For a light round table robot we need 200 top decks a year, each carrying a 60 g gripper that overhangs the front, with at least four spare holes for pupils' additions. From the robot's centre, x to the rear, the deck rests on M3 posts at (-43, ±8.4) and (40, ±22.5) mm and takes the gripper's M3 posts at (-1, ±12) and (-18, 8) mm, with 7 mm washers on both faces; the gripper's centre of mass is about 44 mm ahead of its rear pair of posts, and its fingertips hold up to 20 g about 100 mm ahead of them. Two lock-nut collars, 5.2 mm in diameter, come down at (-47.5, ±13) mm to 1.1 mm below the deck's top face, with M3 screw ends passing on below them, and the deck must stay within a 100 mm circle.

The gripper's moment is 0.06 × 9.81 × 44 = 26 N mm, and what it holds adds 0.02 × 9.81 × 100 = 20 N mm. Over the 17 mm between its front and rear posts these 46 N mm are only 2.7 N, so low mass matters more here than strength. I choose 3 mm plywood, cut by laser. It weighs about 11 g, against 19 g in acrylic, and the washers keep the gripper's screws from sinking in.

The outline is a 98 mm circle cut to 59 mm wide. This removes 28 % of the full circle and still leaves 5.4 mm between the rear post holes and the straight sides. The thinnest wall is 1.5 mm, from those holes to the round edge, which is enough for such small loads.

The nut collars would strike the front edge, so it has two 6 mm round reliefs, which give them 0.4 mm all round. Behind the gripper are the spare holes: four of 5.5 mm and two of 3 mm.

CAD program (CadQuery, mm):

```python
"""Deck."""

import cadquery as cq

SIDES = (-1, 1)  # left, right


def both_sides(*points):
    return [(x, side * y) for x, y in points for side in SIDES]


M3_CLEAR = 3.2
FRONT_POST = (-43, 8.4)
REAR_POST = (40, 22.5)
DISC_D = 98
DECK_W, DECK_T, DECK_HOLE, DECK_HOLES, DECK_SMALL_HOLE, DECK_SMALL_AT = 59, 3, 5.5, [(17, 12), (31.5, 12)], 3, (33.5, 21)
GRIPPER_POST = (-1, 12)
THIRD_POST_AT = (-18, 8)  # the gripper's front post: it takes the gripper's pitching moment
NUT_RELIEF = 6  # in the front edge, under the pivots' lock nuts
PIVOT_X = -47.5
MODULE = 2
FINGER_TEETH = 13
PIVOT_Y = MODULE * FINGER_TEETH / 2
POSTS = both_sides(FRONT_POST, REAR_POST)
GRIPPER_POSTS = [*both_sides(GRIPPER_POST), THIRD_POST_AT]
PIVOTS = both_sides((PIVOT_X, PIVOT_Y))

deck = (
    cq.Workplane("XY")
    .circle(DISC_D / 2)
    .extrude(DECK_T)
    .intersect(cq.Workplane("XY").box(2 * DISC_D, DECK_W, DECK_T, centered=(True, True, False)))
    .faces(">Z")
    .workplane(origin=(0, 0, DECK_T))
    .pushPoints(PIVOTS)
    .hole(NUT_RELIEF)
    .pushPoints(POSTS + GRIPPER_POSTS)
    .hole(M3_CLEAR)
    .pushPoints(both_sides(*DECK_HOLES))
    .hole(DECK_HOLE)
    .pushPoints(both_sides(DECK_SMALL_AT))
    .hole(DECK_SMALL_HOLE)
)

result = deck
```
